In the joint's brake, a star wheel slips between two faces that turn with the motor shaft. This part is the lower face. Heights are from the top of the shaft's rear bearing, z = 0.

It stands on the bearing's inner ring, which is 30 mm inside and about 35 mm outside; the outer ring stands still. The shaft is 30 mm across with two flats 27.2 mm apart. A fixed plate surrounds it from z = 1 to 2.5, with a 39 mm opening. The star's lining, 30.5 to 42 mm in diameter, rests on this part at z = 5.3.

A spring presses the stack with 135 N. When the brake slips, this face passes on half of 1.7 N m. The shaft runs at up to 3,030 rpm. The brake is dry. We need 12,000 a year.

The lining is wider than the opening below it, so the part is a flange on a neck. The neck is 32.6 mm across. It stands on the inner ring only and clears the fixed plate by 3.2 mm all round. The flange is 42 mm across, to support the whole lining, and 1.2 mm thick, which leaves 1.6 mm between it and the plate.

Two flats in the bore, 27.4 mm apart, drive it. The 0.1 mm of play a side lets it slide down the shaft and seat squarely on the bearing. Each face carries only 0.85 N m, so the flats are lightly loaded.

I turn it from cored phosphor bronze bar. The core saves most of the boring, and bronze broaches cleanly, which makes the flats in one stroke at 12,000 a year. Friction face and seat are opposite ends of the part, so I face the second with the first held flat against a stop turned in the soft jaws. That keeps the two parallel.

CAD program (CadQuery, mm):

```python
"""Large brake collar. The brief's z = 0, the top of the bearing, is z = 13 here; up is the same."""

import cadquery as cq

plate = 15.5
shaft_r, bearing_w = 15, 7
washer_r = 21
PRELOAD_GAP, PLATE_LIP = 1, 1.5  # wave spring and lip over the rear bearing
STAR_LIFT = 3.3
LINING_T = 0.5
KEY_PLAY = 0.1

# heights that follow from the stack
rear_bearing = plate - PLATE_LIP - PRELOAD_GAP - bearing_w
brake_flat = shaft_r - 1.4
star = plate + STAR_LIFT


def flatted(r, flat):
    return cq.Sketch().circle(r).rect(3 * r, 2 * flat, mode="i")


def brake_collar_profile():
    """Stands on the rear bearing's inner ring; the star's lining slips on its face."""
    low, top, bore = rear_bearing + bearing_w, star - LINING_T, brake_flat
    return [(bore, low), (shaft_r + 1.3, low), (shaft_r + 1.3, top - 1.2), (washer_r, top - 1.2), (washer_r, top), (bore, top)]


keyed_bore = cq.Workplane("XY").placeSketch(flatted(shaft_r + KEY_PLAY, brake_flat + KEY_PLAY)).extrude(star)

collar = (
    cq.Workplane("XZ")
    .polyline(brake_collar_profile())
    .close()
    .revolve(360, (0, 0, 0), (0, 1, 0))
    .cut(keyed_bore)
)

result = collar
```
